- One of 18 equal segments that form the wall of an open, tapered shower bucket. 14 a bucket are plain, 21,000 a year; the other four get holes for fittings.
- Datum: the bucket's axis and the plane of its foot.
- Two 18-sided hoops, 23 mm wide, squeeze the ring. Their inner flats are 140.0 mm from the axis at 17 mm up and 168.5 mm at 263 mm up.
- The bottom board has an 18-sided lip, 8 mm thick, with its underside 12 mm up and its flats 127.2 mm from the axis. It needs 0.5 mm to swell outward and a bed of elastic sealant on top. Below the lip the board's flats are at 119.4 mm.
- Water stands to 272 mm. A fitting's 34 mm flange is centred at 308 mm on one of the segments.
- The joints must stay watertight through wet and dry spells.
- Low weight; looks suited to a wood-lined sauna.

The two hoops fix the slope: the outer face leans 6.6°, and the piece widens from 49 mm at the foot to 63 mm at the rim. A height of 340 mm leaves 68 mm of wall above the water and 15 mm above the flange.

I choose cedar, which is light, with the grain along the stave. Flat faces inside and out let it be made from planed board and give the fittings flat seats.

The thickness is 16 mm. The groove for the bottom takes 4 mm of it and leaves 12 mm. That groove is 9.5 mm wide, so 1.5 mm of sealant fits over the lip.

Each flank is cut at 10°, with a 4.8 × 4 mm tongue on one side and a 5 × 4.2 mm groove on the other. The difference is room for glue. Every stave thus has the same profile and fits any other. The bottom's groove stops 1 to 2 mm short of the joint's groove, so the two don't meet.

The edges, grooves and 2 mm rim rounding are routed in jigs, and the wood is lacquered.

The part in CadQuery (millimetres):

```python
"""Stave."""

from math import atan, cos, degrees, radians, sin, tan
import cadquery as cq

STAVES, STAVE_T = 18, 16
RIM_D, FOOT_D, HEIGHT, RIM_R = 360, 280, 340, 2  # diameters over the corners
TONGUE_W, TONGUE_H, GROOVE_W, GROOVE_H = 4.8, 4, 5, 4.2
CROZE_Z, CROZE_W, CROZE_DEEP = 12, 9.5, 4  # the groove that takes the bottom, from its lower wall up
PITCH = 360 / STAVES
HALF = radians(PITCH / 2)
FLARE = (RIM_D - FOOT_D) / 2 / HEIGHT
TAPER = atan(FLARE * cos(HALF))
FLIP = cq.Location((0, 0, 0), (1, 0, 0), 180)


def flat_r(z, out=0):
    """From the bucket's axis to a stave's outer face at height z, or to a plane `out` beyond it."""
    return FOOT_D / 2 * cos(HALF) + z * tan(TAPER) + out / cos(TAPER)


def joint_r(z):
    """From the bucket's axis to the middle of a stave joint."""
    return flat_r(z, -STAVE_T / 2) / cos(HALF)


# a stave's axes: x up its outer face, z outward
STAVE = cq.Location((flat_r(0), 0, 0)) * cq.Location((0, 0, 0), (0, 1, 0), degrees(TAPER) - 90) * FLIP
CROZE_R = flat_r(CROZE_Z + CROZE_W / 2, CROZE_DEEP - STAVE_T)

left, right = (cq.Plane((0, 0, 0), (cos(a), sin(a), 0), (sin(a), -cos(a), 0)) for a in (-HALF, HALF))


def joint_strip(flank, w, h):
    """A strip of width w along the middle of a joint, h high from the flank."""
    points = [(joint_r(z) + side * w / 2, z) for side, z in ((-1, 0), (1, 0), (1, HEIGHT), (-1, HEIGHT))]
    return cq.Workplane(flank).polyline(points).close().extrude(h)


croze = cq.Workplane("XY", origin=(CROZE_R - STAVE_T, 0, CROZE_Z)).box(
    STAVE_T, RIM_D, CROZE_W, centered=(False, True, False)
)
wedge = (
    cq.Workplane("XY")
    .polyline([(0, 0), (RIM_D, -RIM_D * tan(HALF)), (RIM_D, RIM_D * tan(HALF))])
    .close()
    .extrude(HEIGHT)
)

stave = (
    cq.Workplane("XZ")
    .polyline([(flat_r(0), 0), (flat_r(HEIGHT), HEIGHT), (flat_r(HEIGHT, -STAVE_T), HEIGHT), (flat_r(0, -STAVE_T), 0)])
    .close()
    .extrude(RIM_D * sin(HALF), both=True)
    .edges(">Z and |Y")
    .fillet(RIM_R)
    .cut(croze)
    .intersect(wedge)
    .union(joint_strip(left, TONGUE_W, TONGUE_H))
    .cut(joint_strip(right, GROOVE_W, GROOVE_H))
)

result = cq.Workplane(obj=stave.val().moved(STAVE.inverse))
```
